Please design the piston for an air cylinder of 50 mm bore, working at up to 1.0 MPa and 500 mm/s. Measure from its front face.

The steel rod is 20 mm thick to +6, then steps to 16 mm. It has grooves 3 mm wide and 0.8 mm deep at 0 to 3 and at 15.5 to 18.5, and an O-ring at 9.5 to 11.5. The piston goes on from the rear and must stay on for good: push 1,963 N, pull 1,649 N.

It carries three bought rings: a split, rubber-bonded magnet 49 x 38 x 5, ahead of the seal; a two-way seal 50 x 41 x 2.6; and a split guide ring 50 x 47 x 4.

At the front it stops on a flat face that is open inside 28.6 mm. At the rear it stops on a face recessed inside 42 mm. The stroke leaves 18.5 mm for its length. 4,000 a year.

Length is tight, so a nut is out. The bore has a step at 6 mm that pushes on the rod's shoulder. A ring punch on each face then drives the hub into the rod's grooves. The pull bears on about 82 mm² of groove wall, or 20 MPa, which suits 6061-T6, and that alloy also turns cleanly from bar.

The magnet's groove leaves a flange less than 2 mm thick at the front, which shouldn't take the landing. So a hub 36 mm across stands 0.3 mm proud, inside the groove's 38 mm root. It meets the stop between 28.6 and 36 mm: 1,963 / 375 = 5.2 MPa.

Seal and guide ring follow in grooves 3.3 and 4.2 mm wide. The body is 49.5 mm across, so only the seal and the guide ring touch the tube. The chamfer at the bore's step leads the rod's O-ring in.

CAD program (build123d, mm):

```python
"""Piston. Swaged: a ring punch on each face drives the hub into the rod's two grooves."""

from build123d import *

STROKE = 100
ROD_D = 20
STROKE_SPARE = 0.5  # the middle of the stroke's tolerance, +1/0
TUBE_FRONT = 22
HEAD_SHOULDER = 159
SPIGOT_L = 9
TAIL_D = 16
TAIL_STEP = 6
SWAGE_DEPTH, SWAGE_W, SWAGE_MARK_OUT, SWAGE_MARK_W = 0.8, 3, 2.5, 2.4
PISTON_D = 49.5
STOP_D, STOP_H = 36, 0.3  # the raised hub meets the rod cover, and the magnet's flange stays clear
MAGNET_GROOVE, SEAL_GROOVE, WEAR_GROOVE = (2, 5, 38), (8.7, 3.3, 41), (13.3, 4.2, 47)
PISTON_X = TUBE_FRONT + SPIGOT_L + STROKE + STROKE_SPARE
HEAD_FACE = HEAD_SHOULDER - SPIGOT_L
PISTON_L = HEAD_FACE - PISTON_X


def outline(points, plane=Plane.XY):
    """A closed polygon; a third number rounds that corner."""
    if sum(a[0] * b[1] - b[0] * a[1] for a, b in zip(points, [*points[1:], points[0]])) < 0:
        points = points[::-1]
    with BuildSketch(plane) as sketch:
        Polygon(*[p[:2] for p in points], align=None)
        for u, v, radius in (p for p in points if len(p) == 3):
            fillet(sketch.vertices().sort_by_distance((u, v, 0))[0], radius)
    return sketch.sketch


def about_x(stations):
    """The half section through stations (x, diameter), to be revolved about X."""
    return outline([(x, d / 2, *radius) for x, d, *radius in stations])


def groove(start, width, land_d, root_d):
    return [(start, land_d), (start, root_d), (start + width, root_d), (start + width, land_d)]


PISTON_FACE = [(0, STOP_D), (STOP_H, STOP_D + 2 * STOP_H), (STOP_H, PISTON_D - 0.8), (STOP_H + 0.4, PISTON_D)]
PISTON_BORE = [(0, ROD_D + 0.6), (0.3, ROD_D), (TAIL_STEP, ROD_D), (TAIL_STEP, TAIL_D + 0.9), (TAIL_STEP + 0.8, TAIL_D)]


def piston_blank():
    """The piston as turned, from its front face; the step in its bore stops on the rod's shoulder, and leads the gasket in."""
    with BuildPart() as blank:
        revolve(about_x([*reversed(PISTON_BORE), *PISTON_FACE,
                         *[s for x, w, root in (MAGNET_GROOVE, SEAL_GROOVE, WEAR_GROOVE) for s in groove(x, w, PISTON_D, root)],
                         (PISTON_L - 0.4, PISTON_D), (PISTON_L, PISTON_D - 0.8), (PISTON_L, TAIL_D + 0.6), (PISTON_L - 0.3, TAIL_D)]), Axis.X)
    return blank.part


with BuildPart() as piston:
    add(piston_blank())
    for face, way, bore in ((0, 1, ROD_D), (PISTON_L, -1, TAIL_D)):
        root, mark = bore - 2 * SWAGE_DEPTH, bore + 2 * SWAGE_MARK_OUT
        depth = (bore ** 2 - root ** 2) * SWAGE_W / (2 * mark * SWAGE_MARK_W)
        revolve(about_x([(face, root), (face, bore + 1), (face + way * SWAGE_W, bore + 1), (face + way * SWAGE_W, root)]), Axis.X)
        revolve(about_x([(face, mark - SWAGE_MARK_W), (face, mark + SWAGE_MARK_W), (face + way * depth, mark)]), Axis.X, mode=Mode.SUBTRACT)

result = piston.part
```
